- Role: drives a clamp's rod both ways by air, 6 bar at most (3.0 kN), over 111 mm.
- Barrel bore: 89 × 59 mm with R16 corners. Height available: 30 mm.
- Datum: rod axis and piston underside; heights in mm.
- Rod from above: shoulder Ø24.95, then a spigot Ø17.96 and 19.5 long carrying an O-ring. The spigot's last 6.5 is Ø16.5 with two flats 13.85 apart, parallel to the bore's long sides. The rod must not turn.
- Cushion boss from below: pilot Ø17.96, 3.5 long. An M10 screw through it pulls boss and rod together.
- Seals: two moulded cups, 4.5 high in a radial space of 4, one facing each way; one guide strip 4.8 × 1.5.
- Air may be free of oil.
- 1,000 a year.

A piston that is not round cannot be turned, so it is milled from 6061-T6, which is light and strong enough for 3.0 kN. The outline runs 0.35 mm inside the bore all round, and the guide strip keeps metal off metal.

Height follows from the grooves. Three of 5 mm, with 2 mm lands between them and 2.5 mm at the ends, add up to 24 mm. The strip sits in the middle and the cups outside it, back to back, so each seals against its own side's pressure.

The centre is bored 18 mm from both faces, down to a web from 4 to 10.5 mm high. The web's hole has flats 14 mm apart. They hold the rod's flats with 0.15 mm of play, and the bore's shape stops the piston itself, so rod and piston stay clocked without a key.

CAD program (CadQuery, mm):

```python
"""Piston."""

import math

import cadquery as cq

LEAD = 0.5  # lead-in chamfer of the two bores
TANG_HOLE_D = 17.5
TANG_FLATS = 13.85
TANG_PLAY = 0.15
BORE_X = 89
BORE_Y = 59
BORE_R = 16
PISTON_R, PISTON_HIGH, PISTON_BORE_D = BORE_R - 0.35, 24, 18
PISTON_GROOVE_WIDE = 5
CUP_ROOT_R = BORE_R - 4
BAND_ROOT_R = BORE_R - 1.6
CUP_GROOVES, BAND_GROOVE = (2.5, 16.5), 9.5
PISTON_WEB, PISTON_WEB_R = (4, 10.5), 2.5  # from its underside: holds the rod's tang


def oval(r, z, high):
    """A block with an outline parallel to the bore, with corner radius r."""
    return (
        cq.Workplane("XY", origin=(0, 0, z))
        .rect(BORE_X - 2 * BORE_R, BORE_Y - 2 * BORE_R)
        .offset2D(r)
        .extrude(high)
    )


def tang_hole():
    r = TANG_HOLE_D / 2
    y = (TANG_FLATS + TANG_PLAY) / 2
    x = math.sqrt(r**2 - y**2)
    return (
        cq.Workplane("XY")
        .moveTo(-x, -y)
        .lineTo(x, -y)
        .threePointArc((r, 0), (x, y))
        .lineTo(-x, y)
        .threePointArc((-r, 0), (-x, -y))
        .close()
        .extrude(PISTON_HIGH)
        .edges("|Z")
        .fillet(PISTON_WEB_R)
    )


piston = oval(PISTON_R, 0, PISTON_HIGH)
for z, root in (*((z, CUP_ROOT_R) for z in CUP_GROOVES), (BAND_GROOVE, BAND_ROOT_R)):
    groove = oval(BORE_R, z, PISTON_GROOVE_WIDE).cut(oval(root, z, PISTON_GROOVE_WIDE))
    piston = piston.cut(groove)

# Seats of the cushion boss and of the rod, and between them the hole for the rod's tang
for side, deep in (("<Z", PISTON_WEB[0]), (">Z", PISTON_HIGH - PISTON_WEB[1])):
    piston = (
        piston.faces(side)
        .workplane(origin=(0, 0, 0))
        .cskHole(PISTON_BORE_D, PISTON_BORE_D + 2 * LEAD, 90, deep)
    )
piston = piston.cut(tang_hole())

result = piston
```
